An M12 tension rod runs from a transformer's tank down to the angle that joins its radiators at the bottom, and steadies them in transport; this part passes the rod's pull into the angle without a bolt or weld on it. The angle is 75 × 75 × 6 mm, with one leg pointing outward and one down. From its outer heel corner, the rod passes through the bend and through a point 14 mm out and 14 mm down, and goes on outward at 30° below the level; a rubber ring 34 mm across, a washer and nuts then press on the part. The rod is tightened to about 500 N, jolts may double that, the unit stands outdoors, and one is fitted to each of 150 transformers a year.

The pull comes at 30°, while the angle offers only two leg tips to push on. I bend a 70 × 6 mm flat bar into a saddle that rests on both tips, then drill and paint it.

Two bends, of 30° and 60°, turn the middle square to the rod, so the rubber ring and nuts sit flat round a 13.5 mm hole. The end flats lie against the leg tips, one facing the tank and one facing up. Their two reactions meet close to the angle's heel, about 4 mm off the line of the rod, so the saddle has little tendency to tip. One flat runs on 28 mm past the heel's level and the other 6 mm behind the angle, so neither slips off its tip.

At 1 kN the bending moment at the hole is about 30 N m. The section there gives (70 − 13.5) × 6²/6 = 339 mm³, hence 88 MPa, well under the steel's 235 MPa.

The model, in OpenSCAD:

```openscad
// Lower stay hook. Bears on both edges of the lower tie angle, in whose frame it is drawn; its middle is square to the rod.
// The origin is the angle's outer heel corner, midway along the hook's width; y points down and z outward from the tank.

$fn = 96;

CLEAR_12 = 13.5;
TIE = 75;
TIE_T = 6;
TIE_R = 8;
STAY_T = 6;
LOW_STAY_SLOPE = 30;
SADDLE_W = 70;
SADDLE_LIP = 28;
BEND_R = 8;  // inside radius of the folds

TIE_HEEL = TIE_T + TIE_R;  // the middle of the tie angle's bend, through which the lower stay passes
SADDLE_OUT = 53;

lip = TIE + STAY_T / 2;
knee_v = TIE_HEEL + (SADDLE_OUT - (lip - TIE_HEEL) * cos(LOW_STAY_SLOPE)) / sin(LOW_STAY_SLOPE);
knee_w = TIE_HEEL + (SADDLE_OUT - (lip - TIE_HEEL) * sin(LOW_STAY_SLOPE)) / cos(LOW_STAY_SLOPE);

// The area behind the sheet's middle line, (y, z), drawn in to the centres of the bends and out again to a radius.
module behind(radius) {
    far = 2 * lip;
    offset(r = radius)
        offset(delta = -(BEND_R + STAY_T / 2))
            polygon([[-far, -far], [lip, -far], [lip, knee_w], [knee_v, lip], [-far, lip]]);
}

// The section of the folded sheet, cut off at its two ends.
module folded() {
    intersection() {
        difference() {
            behind(BEND_R + STAY_T);
            behind(BEND_R);
        }
        translate([-SADDLE_LIP, -TIE_T])
            square(2 * lip);
    }
}

// In the tie angle's frame; z runs along the rod.
module low_stay() {
    translate([0, TIE_HEEL, TIE_HEEL])
        rotate([-LOW_STAY_SLOPE, 0, 0])
            children();
}

difference() {
    rotate([90, 0, 90])
        linear_extrude(height = SADDLE_W, center = true)
            folded();
    low_stay()
        cylinder(d = CLEAR_12, h = SADDLE_OUT + STAY_T);
}
```
